Liquid has to get from a hose onto a disc that spins at up to 14,000 rpm, without reaching the motor above it. That's your part. Datum is the centre of the motor's lower face, and depths go down from there.

The motor is 44 mm across, with a 5 mm shaft in the middle and M3 threads 12 mm either side of it. The arm that holds the motor is 50 mm across and ends 12 mm above the face.

The disc's hub is up to 10 mm across and rises to 14 mm depth. Its ribs begin at 22 mm depth. On them stands a collar, about 42 mm inside, whose rim is at 17 mm depth. The hose's elbow has an M8 x 1 thread and comes in square to the shaft at 10 mm depth, at right angles to the line of the M3 threads. Its body is 13 mm across, its bore is 5.5 mm, and its threaded end reaches to 10 mm from the shaft's centre.

Up to 6 litres a minute of pesticide. 60,000 a year.

Everything here is wet with pesticide, so it is PP-GF30: polypropylene for the chemicals, glass to keep the thread and the fit on the motor firm.

- A cup slips 11.5 mm up over the motor and centres the housing. It is 50 mm outside, flush with the arm, and stops 0.5 mm below it.
- A 2.5 mm floor lies against the motor's face, held by two M3 screws. The shaft passes through an 8 mm hole.
- Below it a round skirt surrounds the hub. It ends at 18 mm depth, 1 mm inside the disc's collar and 4 mm above the ribs. Liquid drops onto the disc inside it, off a tube round the shaft. Without the tube, 100 cm³/s through the elbow's 24 mm² would come in level at about 4 m/s and strike the bare shaft, 4 mm above the hub and right under the open hole to the motor. The tube is 8 mm inside and 12 mm outside, and hangs from the floor to 13 mm depth. That is just below the jet, whose lower edge is at 12.75 mm, and 1 mm above the hub. The shaft's hole isn't sealed, so splashing at the motor's face is to be tested. The gap to the collar is about 1.5 mm all round, so nothing rubs. The tightest place is under the elbow, whose body passes 0.5 mm above the collar's rim.
- The skirt is thickened inward at the inlet, to give the M8 x 1 thread nearly 5 mm.

The mould opens along the shaft. The inlet lies across that, so it is drilled and tapped in a jig, which saves a slide. The jig's stops keep drill and tap off the tube, 9 mm behind the thread.

CAD program (CadQuery, mm):

```python
"""Feed housing."""

import cadquery as cq

SIDES = (-1, 1)  # either side of the shaft
DRAFT = 1
WALL = 2.5
CLEAR = {2.9: 3.2, 3: 3.4, 3.5: 3.9, 4: 4.5, 5: 5.5}
ATOMIZER_D = 50
SPRAY_MOTOR_D = 44
FEED_SCREW = 12
INLET_Z = -10
INLET_THREAD, INLET_BOSS = 8, 15  # M8 x 1
TUBE_END = -13  # below the inlet's jet, and 1 above the disc's hub


def feed_housing_moulding():
    """A tube round the shaft keeps the inlet's jet off it."""
    r = SPRAY_MOTOR_D / 2
    housing = (
        cq.Workplane("XZ")
        .polyline([
            (4.2, 0), (r + 0.1, 0), (r + 0.3, 11.5), (ATOMIZER_D / 2, 11.5),
            (ATOMIZER_D / 2 - 0.3, -WALL), (20, -WALL), (19.7, -18),
            (17.4, -18), (17.1, -WALL), (6.2, -WALL), (6, TUBE_END), (4, TUBE_END),
        ])
        .close()
        .revolve(360, (0, 0, 0), (0, 1, 0))
        .edges("%CIRCLE")
        .edges(cq.selectors.RadiusNthSelector(-2))
        .fillet(1)
    )
    boss = (
        cq.Workplane("XY", origin=(0, 0, -WALL))
        .workplane(invert=True)
        .center((INLET_BOSS + 18) / 2, 0)
        .rect(18 - INLET_BOSS, 12)
        .extrude(6 - INLET_Z - WALL, taper=DRAFT)
    )
    screw_holes = (
        cq.Workplane("XY")
        .pushPoints([(0, s * FEED_SCREW) for s in SIDES])
        .circle(CLEAR[3] / 2)
        .extrude(-WALL)
    )
    return housing.union(boss).cut(screw_holes)


inlet = (
    cq.Workplane("YZ")
    .workplane(offset=10)
    .center(0, INLET_Z)
    .circle(INLET_THREAD / 2)
    .extrude(20)
)

result = feed_housing_moulding().cut(inlet)
```
